Along the back of a machine's bridge runs a service ledge with railings in separate lengths. This part is the top rail of one length.

- It joins three upright posts of 40 x 40 mm steel tube with a 2 mm wall, at 600 mm centres.
- The two end posts are cut at 45° at the top, their long sides outwards. The middle post is cut square and ends 40 mm lower than their tips. All three are open at the foot.
- The rail's top lies 637 mm above the ledge, which is 2.1 m above the floor.
- A fitter leans on it or holds it: 500 N anywhere, in any direction across the rail.
- No sharp ends or open tubes where a hand slides.
- Indoors, dusty, painted with the whole railing.

Three railings a machine make 90 rails a year.

Posts that end in a 45° cut ask for a rail of the same section with matching mitres. The corner then closes by itself, without caps or open ends. The rail is 40 x 40 x 2 mm S235 tube, sawn and welded.

It measures 1,240 mm over its long side and 1,160 mm over the short one, or 1,200 mm between the end posts' centres. Its flat underside rests on the middle post.

That post halves the span. With 500 N midway between two posts, bending is 500 x 600 / 4 = 75 N m, and the section modulus of about 3,470 mm³ gives 22 MPa. The 2 mm wall is therefore ample and welds easily to posts of equal thickness. The tube's rounded corners suit the hand, and the rail needs no holes, as its air escapes through the end posts' open feet.

On posts of the present length the railing doesn't guard against a fall: the rail's top is 637 mm above the ledge, where a guard rail needs 1,100 mm, so a fitter who leans on it can go over. The posts' designer is therefore asked to make all three 1,100 - 637 = 463 mm longer, with a second knee rail in the taller gap. At that height 500 N bends a post with 500 x 1.1 = 550 N m, or 159 MPa, which the same tube bears, as S235 yields at 235 MPa. This rail fits the longer posts unchanged, and mustn't go into use on the short ones.

The part in FreeCAD (millimetres):

```python
"""Hand rail, along x from the centre of one end post; its top, the long side, looks to -y."""

import math
import FreeCAD as App
import Part
from FreeCAD import Vector

RAILING_TUBE = (40, 40, 2)
RAILING_W = 1240


def rounded_bar(w, h, r, x, length):
    """A bar along x from x, centred on the axis, with its long edges rounded."""
    bar = Part.makeBox(length, w, h, Vector(x, -w / 2, -h / 2))
    return bar.makeFillet(r, [e for e in bar.Edges if e.BoundBox.XLength > 1])


def hollow_section(size, x, length):
    w, h, wall = size
    outer = rounded_bar(w, h, 2 * wall, x, length)
    inner = rounded_bar(w - 2 * wall, h - 2 * wall, wall, x, length)
    return outer.cut(inner)


def tube(size, length, start=0, end=0):
    """A hollow section along x from 0 to length; a mitre moves the cut by its tangent times y."""
    w, h, wall = size
    section = hollow_section(size, -w, length + 2 * w)
    a = math.tan(math.radians(start))
    b = math.tan(math.radians(end))
    outline = Part.makePolygon([
        Vector(-w * a, -w, -h),
        Vector(length - w * b, -w, -h),
        Vector(length + w * b, w, -h),
        Vector(w * a, w, -h),
        Vector(-w * a, -w, -h),
    ])
    return section.common(Part.Face(outline).extrude(Vector(0, 0, 2 * h)))


size = RAILING_TUBE
length = RAILING_W - RAILING_TUBE[0]
start = 45
end = -45

result = tube(size, length, start, end)
Part.show(result)
```
